- Links two horizontal aluminium plates under a survey boat: the yoke of a lifting column above, and a sonar's flange plate 150 mm below it.
- Its axis is 55 mm ahead of the lift screw. On the yoke's underside, a 24 mm washer on the screw's axis and a 16 mm screw head 110 mm ahead of it must stay free.
- On the lower plate, six M8 hexagon heads on a 120 mm circle round the stub's axis need room for a socket.
- Load: 300 N from ahead, 222 mm below the yoke, and 60 kg hung 35 mm off the axis.
- It may add no more than 0.05° to the sonar's tilt under the drag.
- In salt water when lowered, in spray when raised. 30 a year.

Stiffness and spanner room pull against each other here. A round tube resists drag from any side, and 50 x 5 mm leaves about 27 mm to the bolt heads and 18 mm to the washer on the screw.

The drag bends it by 300 N x 222 mm = 67 N m and the offset weight by 21 N m. Over 7,245 mm³ the two together make 12 MPa, small even beside the roughly 110 MPa that welded 6061 keeps. Under the drag alone the tube bends 0.03°.

It is sawn square from 6061 tube, 150 mm long, and TIG-welded to both plates. Fillets all round need no flanges or screws, which would take the room that the M8 heads want. The welded group is then hard-anodised for salt water.

The model, in build123d:

```python
"""Sonar stub."""

from build123d import *

YOKE_Z = 485
YOKE_T = 20
STUB = (50, 5)
FLANGE_Z = 305
FLANGE_T = 10


def drill(holes):
    """Hole feature: drilled, and tapped, reamed or countersunk as listed."""
    cutters = []
    for h in holes:
        r, mouth = h.get("ream", h["d"]) / 2, h.get("countersink", 0) / 2
        start = [(h["tap"] / 2, -1), (h["tap"] / 2, h["tap_depth"]), (r, h["tap_depth"])] if "tap" in h else [(mouth, -1), (mouth, 0), (r, mouth - r)] if mouth else [(r, -1)]
        corners = [(0, -1), *start, (r, h["depth"]), (0, h["depth"] + 0.6 * r)]
        cutters.append(Plane(h["at"], z_dir=h["along"]) * Solid.revolve(Face(Wire.make_polygon([(x, 0, z) for x, z in corners])), 360, Axis.Z))
    add(cutters, mode=Mode.SUBTRACT)


d = STUB[0]
length = YOKE_Z - YOKE_T - FLANGE_Z - FLANGE_T
holes = ()
wall = STUB[1]

with BuildPart() as bar:
    with BuildSketch():
        Circle(d / 2)
        if wall:
            Circle(d / 2 - wall, mode=Mode.SUBTRACT)
    extrude(amount=length)
    if holes:
        drill(holes)

result = bar.part
```
